A fitter wants to see at a glance whether a robot's wrist is straight. The turning part has a 2 mm dot on top. Your part sits on the fixed cheek beside it and points at the dot.

Datum is the midpoint between two M3 threads, 12 mm apart along the arm and 5 mm deep, in a round seat 25 mm across, milled about 1 mm into the cheek's top. The cheek's inner edge is 5 mm from the datum, and the turning part starts 2 mm beyond that. The dot lies 10 mm from the datum, square to the line of the threads, and 10 mm below the seat. It is for the eye only; a pin does the exact setting. Nothing may stand out beyond the inner edge. Make 300 a year.

A mark for the eye needs one clear edge close to the dot. I give the plate a V-notch in the middle of its inner side, 3.5 mm wide and 1.8 mm deep. The 2 mm dot is easy to centre against it.

The plate is 20 × 10 mm. Half its width is 5 mm, so the notched side ends flush with the cheek's inner edge, with nothing to spare. Its corners stay inside the 25 mm seat. At 2 mm thick it stands only about 1 mm above the cheek's top.

It is mild steel S235, laser-cut with the notch, deburred and painted. The two 3.4 mm holes leave a little play for lining it up before the screws are tightened. That play, 0.2 mm each way, can also let the notched side stand out beyond the inner edge. Cutting, paint and the place of the threads may add about 0.1 mm each, which makes 0.5 mm in all. So the plate as drawn misses this need: its notched side, notch and all, must move back 0.5 mm, to 4.5 mm from the line of the holes. The plate is then 9.5 mm wide.

The model, in CadQuery:

```python
"""Index plate."""

import cadquery as cq

CLEAR = {3: 3.4, 4: 4.5, 5: 5.5, 6: 6.6, 8: 9, 16: 18}

INDEX = (20, 10, 2)

length, width, thick = INDEX

notch = (
    cq.Workplane("XY", origin=(0, -width / 2, 0))
    .transformed(rotate=(0, 0, 45))
    .rect(2.5, 2.5)
    .extrude(thick)
)

plate = (
    cq.Workplane("XY")
    .rect(length, width)
    .extrude(thick)
    .edges("|Z")
    .fillet(2)
    .faces(">Z")
    .workplane(origin=(0, 0, thick))
    .polarArray(12 / 2, 0, 360, 2)
    .hole(CLEAR[3])
    .cut(notch)
)

result = plate
```
